A motor lies in an aluminium tube on a robot's deck. Design the end piece that shuts the tube, carries the motor's driver board and gets rid of its heat.

From the tube's open end: the bore is 47 mm, the outside 50 mm, and the motor's tail begins 61 mm inside. Six 3.4 mm holes pierce the tube 6 mm from the end, at 19, 115, 165, 195, 245 and 341°.

The board measures 32 x 38 mm, its long side along the tube, with two M2.5 holes 30 mm apart on its centre line. It stands 3 mm off its support, and a thermal pad fills that gap under its power chips. The motor draws up to 3.3 A at 24 V. One 6.5 mm cable enters through an M12 gland in the outer end. Rain and sun outside; 40 a year.

The heat has to travel from inside a closed tube to the air, so plug, board support and cooling ribs are one piece of 6061-T6. It is turned with its ribs, the shelf is then milled, and the whole is black anodised to radiate.

A 46.8 mm spigot reaches 54 mm into the tube and stops 7 mm short of the motor. Its first 12 mm stay a full ring, tapped M3 to meet the tube's six holes. Non-setting sealant, spread all over this ring and against the 52 mm shoulder, fills the 0.1 mm gap to the tube, so that rain gets in neither at the tube's end nor round the screws in their 3.4 mm holes; thread locker keeps the six screws tight. The rest is cut down to a flat shelf, 42 mm long and 37 mm wide, up to 8.9 mm thick. The board screws to it, with its pad pressed on solid metal.

Outside, five grooves 4.2 mm wide and 8 mm deep give about 2.3 times the surface of a plain 52 mm cylinder. A 28 mm bore leaves 4 mm of wall under the grooves and leads the wires from the gland's thread to the board.

The part in OpenSCAD (millimetres):

```openscad
// Sleeve plug. It shuts the motor's tube, whose open end is z = 0, with z pointing out of it;
// the driver's heat goes through a thermal pad into its shelf, and out by its ribs.

$fn = 96;
eps = 0.01;

PITCH = [[2.5, 0.45], [3, 0.5]];
TUBE_D = 50;
TUBE_WALL = 1.5;
TUBE_SCREW_Z = 6;
TUBE_SPIGOT = TUBE_D - 2 * TUBE_WALL - 0.2;
TUBE_SCREWS = [19, 115, 165, 195, 245, 341];  // the tube's holes, in degrees from +x

// A hole down from z = 0.
module drill(d, depth) {
    translate([0, 0, -depth]) cylinder(d = d, h = depth + eps);
}

// Blind tapped hole; the core runs three pitches deeper.
module tap(size, depth) {
    pitch = lookup(size, PITCH);
    drill(size, depth);
    drill(size - pitch, depth + 3 * pitch);
}

function unit(v) = v / norm(v);

// A half section, given as [diameter, z] or [diameter, z, chamfer] at each corner, as points [radius, z].
function outline(section) =
    let (n = len(section), spots = [for (c = section) [c[0] / 2, c[1]]])
    [for (k = [0 : n - 1])
        each (len(section[k]) > 2
            ? [for (i = [-1, 1]) spots[k] + unit(spots[(k + i + n) % n] - spots[k]) * section[k][2]]
            : [spots[k]])];

module turned(section) {
    rotate_extrude() polygon(outline(section));
}

// A block between two values on each axis.
module block(x, y, z) {
    translate([x[0], y[0], z[0]]) cube([x[1] - x[0], y[1] - y[0], z[1] - z[0]]);
}

function both(half) = [-half, half];

DRIVER_HOLES = both(15);

RIBS = 5;
RIB_PITCH = 8;
PLUG_L = 46;
SHELF = -14.5;
SHELF_L = 54;
PLUG_GRIP = 12;
SLEEVE_PLUG = [
    [28, -SHELF_L], [TUBE_SPIGOT, -SHELF_L, 0.5], [TUBE_SPIGOT, 0], [52, 0, 0.4],
    for (k = [0 : RIBS - 1], p = [[52, 0], [36, 0], [36, 4.2], [52, 4.2]]) [p[0], 4 + k * RIB_PITCH + p[1]],
    [52, PLUG_L, 1], [12, PLUG_L], [12, PLUG_L - 11], [10.5, PLUG_L - 11], [10.5, PLUG_L - 13], [28, PLUG_L - 13]
];

difference() {
    turned(SLEEVE_PLUG);
    block([SHELF, TUBE_D], both(TUBE_D), [-SHELF_L - eps, -PLUG_GRIP]);
    for (y = DRIVER_HOLES)
        translate([SHELF, 0, y - (SHELF_L + PLUG_GRIP) / 2]) rotate([0, 90, 0]) tap(2.5, 6.5);
    for (angle = TUBE_SCREWS)
        rotate([0, 0, angle]) translate([TUBE_SPIGOT / 2, 0, -TUBE_SCREW_Z]) rotate([0, 90, 0]) tap(3, 5.5);
}
```
